Where each arm of a spraying quadcopter leaves the canopy, rain and mist must be kept out. The arm is a 44.45 mm tube, and its axis is the datum. The canopy's wall, 2 mm thick and leaning 3°, has an opening 46 mm wide that is round over the tube and open at the bottom. The floor under it, a plate with a soft edge strip, lies 24.8 mm below the axis. Behind the wall there are 34 mm of free tube before the next part. The canopy is lifted off upward for service, and the arm slides out along its axis; neither may need the seal to be unfastened first. 1,200 are wanted yearly.

The gap between tube and canopy is under 1 mm at the sides but open below, so a round ring isn't enough. The collar is a ring with a square foot that reaches the floor.

Closed-cell foam, die cut from 4 mm sheet, follows the leaning wall. The bore is 43.4 mm, 1 mm under the tube, so it stays where it is pushed until its glue has set. It sits so that the canopy presses about 1 mm into it from outside, but nothing stands behind it. Over a lap of some 380 mm², soft foam at 0.03 N/mm² takes about 11 N for that, while a bore stretched by 2.4% grips with less than 1 N: by that grip alone, the top of the ring would slide back and barely touch the wall. So the bore is glued to the tube with a flexible adhesive, once the arm is in and the foot is on the floor, and the glue sets before the canopy goes on. The joint, some 560 mm² all round, bears the 11 N at 0.02 N/mm². The foam beyond it can only bend back, and so keeps pressing on the wall, most lightly at the foot's corners. The glue holds the collar to the arm alone, so canopy and arm still come off freely.

The collar is 52 mm wide and laps the opening by 3 mm on each side; its top is rounded to match. The foot ends 25.6 mm below the axis, which presses it 0.8 mm onto the floor. When the canopy lifts, the collar stays on the tube and comes out with the arm.

The part in CadQuery (millimetres):

```python
"""Arm collar. Closes the canopy's notch round the tube and down to the floor.

Drawn lying flat: the tube's axis is Z, and up is +Y.
"""

import cadquery as cq

COLLAR_D = 52
COLLAR_BORE = 43.4  # glued to the tube with a flexible adhesive, all round
COLLAR_T = 4
COLLAR_DROP = 25.6

collar = (
    cq.Workplane("XY", origin=(0, -COLLAR_DROP, 0))
    .box(COLLAR_D, COLLAR_DROP + COLLAR_D / 2, COLLAR_T, centered=(True, False, False))
    .edges("|Z and >Y")
    .fillet(COLLAR_D / 2 - 1)
    .faces(">Z")
    .workplane(origin=(0, 0, 0))
    .hole(COLLAR_BORE)
)

result = collar
```
